An 8 mm aluminium plate carries a robot arm and spans 1,060 mm between two supports. It needs stiffening from below. Datum: the plate's underside at mid-span, 1 mm in front of the screw heads that stand out there.

- 300 N at mid-span may bend it by 0.6 mm at most.
- Room: from 1 mm behind the datum, where screw heads sit, to 31 mm in front, where a camera slide begins. Depth at most 75 mm, to stay out of the camera's view.
- It also shelters the camera's drag chain: 10 mm thick, with its upper run 21 mm and its lower run 51 mm below the plate. The chain comes in from the slide's side.
- The chain's fixed end takes two M3 screws, 4 mm either side of mid-span, 51 mm down.
- The lead leaves rearward through a 16 mm grommet hole, 55 mm to the right as seen from the slide, 43 mm down.
- One a year.

A channel laid on its side does both jobs: its web and flanges give stiffness, and its open side lets the drag chain in from the slide. Standard 60 x 30 x 4 mm section in 6061 only needs sawing and drilling.

The two chain runs take 40 mm of height. The 52 mm between the flanges holds them, with the lower run resting on the bottom flange and room above for the nuts.

About its bending axis the channel has 235,000 mm⁴. Then 300 N bends it by 300 x 1,060³ / (48 x 69,000 x 235,000) = 0.46 mm, before the plate helps.

It is 1,040 mm long. Eight 5.5 mm holes in the top flange, in pairs at 60, 210, 360 and 500 mm from the middle, bolt it to the plate along its whole length. The web has the two M3 threads and the grommet hole.

The part in CadQuery (millimetres):

```python
"""Plate beam. Hangs from z = 0 with its back at y = 0, open toward the slide."""

import cadquery as cq

GROMMET_HOLE = 16
BEAM, BEAM_L, BEAM_Y, BEAM_BOLTS = (60, 30, 4), 1040, -1, (60, 210, 360, 500)  # a channel under the plate stiffens it and houses the drag chain
CAMERA_CABLE_AT, CAMERA_CABLE_Z = (55, 12), -43  # where its lead passes the plate and the beam
DRAG_R = 15
DRAG_SCREWS = (-4, 4)
DRAG_Z = -21
DRAG_LOW = DRAG_Z - 2 * DRAG_R
CLEAR = {2: 2.4, 3: 3.4, 4: 4.5, 5: 5.5, 6: 6.6, 8: 9}

BEAM_SCREWS = [(s * x, BEAM_Y - BEAM[1] / 2 - 1) for x in BEAM_BOLTS for s in (-1, 1)]

h, w, t = BEAM
channel = (
    cq.Workplane("XY", origin=(0, -w, t - h))
    .box(BEAM_L, w - t, h - 2 * t, centered=(True, False, False))
)
beam = (
    cq.Workplane("XY", origin=(0, -w, -h))
    .box(BEAM_L, w, h, centered=(True, False, False))
    .cut(channel)
    .copyWorkplane(cq.Workplane("XY"))
    .pushPoints([(x, y - BEAM_Y) for x, y in BEAM_SCREWS])
    .circle(CLEAR[5] / 2)
    .cutBlind(-t)
    .copyWorkplane(cq.Workplane("XZ"))
    .pushPoints([(x, DRAG_LOW) for x in DRAG_SCREWS])
    .circle(3 / 2)
    .cutBlind(t)
    .copyWorkplane(cq.Workplane("XZ"))
    .pushPoints([(CAMERA_CABLE_AT[0], CAMERA_CABLE_Z)])
    .circle(GROMMET_HOLE / 2)
    .cutBlind(t)
)

result = beam
```
